Two rows of loose 4.76 mm balls, ten in each, carry a skateboard wheel, and this piece is the outer race for both. From its mid-length the ball centres lie 7 mm each way, on a circle of 16.2 mm, and touch at 45 degrees so that side thrust is taken both ways. The wheel's 500 N acts in line with one row. Soft material is cast round the outside and must not slip off endways. At assembly, balls lie loose in an open end round a 7.94 mm axle, until a cone with an 11.3 mm nose spreads them into place; they must not roll inward. No seals, light oil, and 80,000 a year.

One steel piece with a track in each end keeps the thrust of the two rows inside it, so the soft wheel can't creep and upset the play. It is turned from 100Cr6 tube and hardened through, and both tracks are ground in one holding to keep them in line.

The cup is 25 across and 19 long, with rims 2.5 past the ball centres. Each end is bored to 21, and its corner radius of 2.5 is the track, slightly larger than the ball's 2.38.

The middle hole is only 13. From there to 16 mm across the floor is flat, so loose balls lie level beside the track and do not drop in against the axle. Outside, a waist 1 mm deep, cut at R8, gives the cast wheel a grip endways. It lies at mid-length, where the wall is thickest.

CAD program (FreeCAD, mm):

```python
"""Bearing cup. Both outer races in one piece, so that the balls' thrust stays in the steel."""

from math import radians, sin
import FreeCAD as App
import Part
from FreeCAD import Vector

BALL_D = 4.76
TRACK_R = 2.5
ROW_IN, ROW_OUT = 8, 22  # from the wheel's inner face
CONTACT_ANGLE, END_PLAY = 45, 0.1
CUP_D, CUP_BORE, CUP_RIM = 25, 21, 2.5  # the rims stand so far past the balls' centres
CUP_HOLE = 13  # leaves a flat floor inside each track, which carries the loose balls until their cone is in
WAIST_CUT_R, WAIST_DEPTH = 8, 1  # groove that keys the cup in the wheel
TRACK_DEPTH = TRACK_R - (TRACK_R - BALL_D / 2) * sin(radians(CONTACT_ANGLE)) + END_PLAY / 4  # from a ball's centre to the floor of its cup or cone
CUP_L, CUP_DEPTH = ROW_OUT - ROW_IN + 2 * CUP_RIM, CUP_RIM + TRACK_DEPTH


def cup_form(bore, depth, radius, offset=0):
    """The room inside a cup whose floor is on z = 0, grown by the offset at its wall and floor."""
    form = Part.makeCylinder(bore / 2 + offset, depth + offset, Vector(0, 0, -offset))
    floor = min(form.Faces, key=lambda face: face.CenterOfMass.z)
    return form.makeFillet(radius + offset, floor.Edges)


def cup_outside():
    """The bearing cup before it is bored, origin in its middle."""
    waist = Part.makeTorus(CUP_D / 2 - WAIST_DEPTH + WAIST_CUT_R, WAIST_CUT_R)
    return Part.makeCylinder(CUP_D / 2, CUP_L, Vector(0, 0, -CUP_L / 2)).cut(waist)


room = cup_form(CUP_BORE, CUP_DEPTH, TRACK_R)
floor_z = CUP_L / 2 - CUP_DEPTH
upper_room = room.translated(Vector(0, 0, floor_z))
lower_room = room.mirror(Vector(0, 0, 0), Vector(0, 0, 1)).translated(Vector(0, 0, -floor_z))
hole = Part.makeCylinder(CUP_HOLE / 2, CUP_L, Vector(0, 0, -CUP_L / 2))

result = cup_outside().cut(upper_room).cut(lower_room).cut(hole)
Part.show(result)
```
